Three joints of a robot arm each bolt a reducer through an aluminium casting, and the screw heads need a seat that keeps them from sinking in. The heads sit in a round recess 110 mm across, with 18 mm of depth free below the motor: two joints have six M12 cap screws at about 40 kN each, 44 mm from the axis at 60°, 90°, 120°, 240°, 270° and 300°, and the third has six M10 at the same angles, 36 mm from the axis. A 30 mm pinion hub passes through the centre, the screws' clamping carries up to 1,029 N m by friction, and 4,500 pieces a year should preferably be all alike.

A bare M12 head bears on about 111 mm² round a 13.5 mm hole. At 40 kN that is 360 MPa, which crushes cast aluminium. A steel ring spreads the force: at 45° through 4.76 mm it reaches some 380 mm² per screw, or about 105 MPa.

Thickness is capped by the recess. Ring and 12 mm head come to 16.8 mm of the 18 available; a 6.35 mm plate would foul the motor.

One ring serves all three joints. It has six 13 mm holes for the M12 pattern and six 11 mm holes for the M10 pattern, set a quarter turn apart. Turned by 90°, it fits the third joint. The closest screw holes keep 7.6 mm of steel between them.

The outside is 109 mm, an easy drop into the recess, and the 51 mm bore clears the pinion hub. S355 plate is laser cut, deburred and blackened; the faces stay as rolled.

CAD program (build123d, mm):

```python
"""Clamp ring."""

import math
from collections import namedtuple
from build123d import *

Cycloid = namedtuple("Cycloid", "carrier pilot flange seat width circle bolt carrier_bolt carrier_circle module teeth")
SIZE_40 = Cycloid(138, 160, 190, 48, 76, 175, 8, 12, 88, 1.5, 12)
SIZE_20 = Cycloid(108, 124, 145, 44, 65, 135, 6, 10, 72, 1, 14)
CLAMP_RING = 4.76
MOTOR_SPIGOT = 110
CUT = Mode.SUBTRACT


def polar(radius, angle, at=(0, 0)):
    return at[0] + radius * math.cos(math.radians(angle)), at[1] + radius * math.sin(math.radians(angle))


def carrier_bolts(size, at=(0, 0)):
    return [polar(size.carrier_circle / 2, side + step, at) for side in (90, 270) for step in (-30, 0, 30)]


def place(way, level=0, at=(0, 0)):
    """The plane at that level whose normal points the given way, such as "-Y"."""
    k = "XYZ".index(way[-1])
    normal = [(-1 if way[0] == "-" else 1) * (i == k) for i in range(3)]
    return Plane((*at[:k], level, *at[k:]), x_dir=(1, 0, 0) if k else (0, 1, 0), z_dir=normal)


def rod(axis, d, a, b, at=((0, 0),), mode=Mode.ADD):
    with Locations(*[place(axis, (a + b) / 2, p) for p in at]):
        Cylinder(d / 2, abs(b - a), mode=mode)


with BuildPart() as plate:
    rod("Z", MOTOR_SPIGOT - 1, 0, CLAMP_RING)
    rod("Z", 51, 0, CLAMP_RING, mode=CUT)
    rod("Z", SIZE_40.carrier_bolt + 1, 0, CLAMP_RING, carrier_bolts(SIZE_40), CUT)
    rod("Z", SIZE_20.carrier_bolt + 1, 0, CLAMP_RING, [(v, u) for u, v in carrier_bolts(SIZE_20)], CUT)

result = plate.part
```
